Two servos in a drone's fuselage, one for the elevator and one for a latch, are each held off a flat plywood frame by this piece, which makes 120 a year. Taking the servo's shaft as datum, with heights from the plane of its arm, the frame's face is parallel to the shaft and 11 mm from it; the case is 12 mm thick and reaches 18 mm to one side of the shaft and 5 mm to the other, down to 29 mm below the arm; its two lugs have holes 20.5 and 7.5 mm from the shaft and rest 12 mm below the arm. Just past the farther hole, 21 mm from the shaft, the elevator's frame has a window. At stall the elevator's rod pulls 60 N square to the frame, and the servo must be replaceable.

The servo needs two ledges under its lugs and a firm back on the frame. As one printed PA12 part it needs no tool, and serves both places.

It is a U that is open away from the frame, with a 23.4 mm gap for the 23 mm case. Each arm is 5.8 mm wide and 11 mm deep, with a 1.8 mm pilot hole for a tapping screw, so the servo comes out with two screws while the mount stays.

The back is 4.7 mm thick and 35 × 17 mm in area, and is bonded to the frame. On the elevator's frame its last 3 mm stand over the window, which leaves a joint of 32 × 17 mm. It reaches 6 mm lower than the arms because the pull tries to peel it. The 60 N acts 20.5 mm from the middle of the joint: that gives 0.8 MPa of bending, and about 1.1 MPa with the direct pull and the arm's offset. Epoxy on plywood takes this well; the PA12 face is sanded and degreased first, because epoxy holds poorly on smooth nylon.

The model, in OpenSCAD:

```openscad
// Servo mount. Holds a mini servo by its lugs; its back is bonded to a frame.

$fn = 96;

MINI_SERVO = [12, 23, 24];          // thickness, length, depth along the shaft
MINI_SERVO_LUGS = [-20.5, 7.5];
MINI_LUG_Z = -12;
MOUNT_BACK = 11;
eps = 0.01;

thick = MINI_SERVO[0];
low = MINI_SERVO_LUGS[0];
high = MINI_SERVO_LUGS[1];

// A box between pairs of limits.
module block(x, y, z) {
    translate([x[0], y[0], z[0]])
        cube([x[1] - x[0], y[1] - y[0], z[1] - z[0]]);
}

difference() {
    union() {
        difference() {
            block([-thick / 2, MOUNT_BACK], [low - 3.5, high + 3.5], [MINI_LUG_Z - 11, MINI_LUG_Z]);
            block([-thick, thick / 2 + 0.3], [low + 2.3, high - 2.3], [-40, 0]);
        }
        block([thick / 2 + 0.3, MOUNT_BACK], [low - 3.5, high + 3.5], [MINI_LUG_Z - 17, MINI_LUG_Z]);
    }
    for (y = MINI_SERVO_LUGS)
        translate([0, y, MINI_LUG_Z - 11 - eps])
            cylinder(d = 1.8, h = 11 + 2 * eps);
}
```
